Two bearings of a small bevel pinion sit in one bore of a robot's wrist, and their outer rings must be held apart.

- Bore: 28 mm. Gap between the outer rings: 15 mm, of which a shim, 22 × 27.9 mm, takes 1 mm.
- The pinion's shaft, 12 mm in diameter, turns inside with the inner rings, which are about 17 mm across.
- Axial load from the teeth: 130 N at peak, besides the clamping of the stack.
- Oil; 3,000 a year.

What counts is the length between two square faces: 14 mm, which with the shim fills the gap. C45 is stiff enough under the clamping force, and the ring is simply turned and faced.

The outside is 27.9 mm, so it slides into the bore with 0.1 mm of play and still lies true to the rings. The bore is 23 mm. That leaves a wall of 2.45 mm to press on the outer rings, and 3 mm of radial room round the turning inner ones. The section is 196 mm², so the tooth thrust adds less than 1 MPa.

The part in CadQuery (millimetres):

```python
"""Bevel spacer."""

import cadquery as cq

outside = 27.9
inside = 23
end = 14
edge = 0.3

result = (
    cq.Workplane("XY")
    .circle(outside / 2)
    .circle(inside / 2)
    .extrude(end)
    .edges("%CIRCLE")
    .chamfer(edge)
)
```
